The robot that this tyre belongs to turns by scrubbing its wheels sideways on classroom floors, with 3.3 N on each wheel and up to 0.078 N m of drive, and its axles lie 33 mm above the ground. The rim is 25 mm wide; measured from its middle plane, it has a 50 mm seat from 7.8 to 11.8 mm on either side, a retaining rib of 52.6 mm diameter from 6.5 to 7.8 mm just inside each seat, and a 44.4 mm waist between the ribs, while screw heads on the robot's flank begin 15.1 mm inboard of that plane. It must go on by hand without glue and grip dusty vinyl, wood and carpet, and 8,000 are needed a year.

Grip and stretch both point to natural rubber. The axle height fixes the diameter at 66 mm. I make the tyre 26 mm wide, which stands 0.5 mm beyond the rim on each side and stays 2.1 mm clear of the screw heads.

A solid tyre would be heavy and hard under 3.3 N, so this one is hollow, with a 2.1 mm wall under the tread. The beads have a 48.8 mm bore, 1.2 mm under the seats, and grip by their own tension. Each lies against the outer side of its rib. To get there it stretches over 52.6 mm, about 8 percent, which hands can manage.

The tread has six rows of 29 slanted blocks, 0.8 mm high, with a 2.2 mm groove in the middle. The crown falls 0.7 mm towards the shoulders.

It is compression-moulded round a loose core ring, which forms the hollow and is pulled out through the stretched bead. Four segments form the tread, since its blocks would lock in a plain two-part mould.

The part in build123d (millimetres):

```python
"""Tyre. A hollow carcass with six rows of slanted tread blocks."""

from build123d import *

TYRE_D, TYRE_W = 66, 26
RIM_R = 25
RIB_R = 26.3
RIB_Z = (6.5, 7.8)
TREAD_DEPTH, CROWN_DROP, SHOULDER_Z, SIDEWALL_R = 0.8, 0.7, 10, (27.8, 29.4)
TYRE_WALL, BEAD_Z, BEAD_GRIP = 2.1, 10.4, 0.6
BLOCKS, BLOCK_L = 29, 5.7
TREAD_ROWS = [(1.1, 0.3, 3.8, 1), (4.9, 0.9, 7.5, -0.1), (8.6, -0.8, 12.3, -1.4)]  # z and stagger at both edges of a row


def tyre_section(crown):
    """The hollow tyre's section for that radius at its middle; the beads grip the rim."""
    bead, half, inner = RIM_R - BEAD_GRIP, TYRE_W / 2, TYRE_D / 2 - TREAD_DEPTH - TYRE_WALL
    shoulder, hollow = (crown - CROWN_DROP, SHOULDER_Z), (inner - CROWN_DROP, SHOULDER_Z - 0.7)
    flank = crown - TYRE_D / 2 + TREAD_DEPTH + SIDEWALL_R[1]
    with BuildSketch() as section:
        with BuildLine() as outline:
            tread = TangentArc((crown, 0), shoulder, tangent=(0, 1))
            TangentArc(shoulder, (flank, half), tangent=tread % 1)
            Line((flank, half), (SIDEWALL_R[0], half))
            TangentArc((SIDEWALL_R[0], half), (RIM_R + 0.3, BEAD_Z), tangent=(-1, 0))
            Polyline((RIM_R + 0.3, BEAD_Z), (bead, BEAD_Z - 0.5), (bead, RIB_Z[1]), (RIB_R + 0.4, RIB_Z[1]), (SIDEWALL_R[0] + 0.2, half - TYRE_WALL - 0.4))
            lining = TangentArc((inner, 0), hollow, tangent=(0, 1))
            TangentArc(hollow, (SIDEWALL_R[0] + 0.2, half - TYRE_WALL - 0.4), tangent=lining % 1)
            Line((inner, 0), (crown, 0))
        make_face()
        mirror(about=Plane.XZ)
    return Plane.XZ * section.sketch


skin, carcass = tyre_section(TYRE_D / 2), tyre_section(TYRE_D / 2 - TREAD_DEPTH)
with BuildPart() as blocks:
    with BuildSketch(Plane.YZ.offset(SIDEWALL_R[1])):
        with PolarLocations(0, 2):
            for z0, y0, z1, y1 in TREAD_ROWS:
                Polygon((y0 - BLOCK_L / 2, z0), (y0 + BLOCK_L / 2, z0), (y1 + BLOCK_L / 2, z1), (y1 - BLOCK_L / 2, z1), align=None)
    extrude(amount=TYRE_D / 2 - SIDEWALL_R[1] + 1)
    revolve(Rot(0, 0, -30) * skin, Axis.Z, 60, mode=Mode.INTERSECT)
    Cylinder(TYRE_D / 2 - TREAD_DEPTH - TYRE_WALL + 0.2, TYRE_W, mode=Mode.SUBTRACT)
with BuildPart() as tyre:
    revolve(carcass, Axis.Z)
    with PolarLocations(0, BLOCKS, 180 / BLOCKS):
        add(blocks.part)

result = tyre.part
```
